A small self-driving robot runs on four swivel castors, and this part rests on three fixed supports and holds one of them below it, with the top of the castor's plate level with the supports' tops; 600 are needed a year. Measured from the swivel axis, with x and y away from the robot's middle, the supports stand at (-22, -48), (51, -11) and (-22, 48) mm and have M6 threads in their ends, while the castor's 60 x 60 mm plate is 2 mm thick with 6.2 mm holes on a 48 mm square; two of the four corners have the mirrored pattern. The castor carries up to 160 N on a wheel that touches the floor 17 mm off the axis, indoors on damp floors, and a battery's side lies at x = -35 mm.

The part joins a square of four holes to a triangle of three, all at one level, so a flat plate does it. I cut it by laser from S235 and zinc plate it against the damp.

The outline runs 8 mm outside the outer holes' centres and reaches x = -32, which leaves 3 mm to the battery. The castor's holes are tapped and the supports' holes are 6.6 mm clear, so each screw goes in from its free side and no nuts are needed.

The thickness of 6 mm gives the M6 threads one diameter of length. Strength asks for less: as a beam over the 96 mm between the two supports farthest apart, the plate sees under 10 MPa.

All holes go straight through without countersinks. Turned over, the same plate fits the mirrored corners.

The part in FreeCAD (millimetres):

```python
"""Castor bracket. Stands on three spacers; turned over, it fits the mirrored corners."""

import FreeCAD as App
import Part
from FreeCAD import Vector

CLEAR = {2: 2.4, 3: 3.4, 4: 4.5, 5: 5.5, 6: 6.6}
CASTOR_HOLES = 48
SEAT_T = 6
SEAT_EDGE = 8
SPACER_AT = [(-22, -48), (51, -11), (-22, 48)]


def four(x, y, about=(0, 0)):
    return [(about[0] + i * x, about[1] + j * y) for i in (-1, 1) for j in (-1, 1)]


def grid(size, about=(0, 0)):
    return four(size[0] / 2, size[1] / 2, about)


def holes(points, d):
    """Cylinders for round holes through the seat."""
    return [Part.makeCylinder(d / 2, SEAT_T, Vector(x, y, 0)) for x, y in points]


bolts = grid((CASTOR_HOLES, CASTOR_HOLES))
corners = [bolts[0], SPACER_AT[0], SPACER_AT[1], bolts[3], SPACER_AT[2], bolts[1]]
outline = Part.makePolygon([Vector(x, y, 0) for x, y in corners + corners[:1]])
seat = Part.Face(outline).makeOffset2D(SEAT_EDGE)
bracket = seat.extrude(Vector(0, 0, SEAT_T))
bracket = bracket.cut(holes(bolts, 6) + holes(SPACER_AT, CLEAR[6]))

result = bracket
Part.show(result)
```
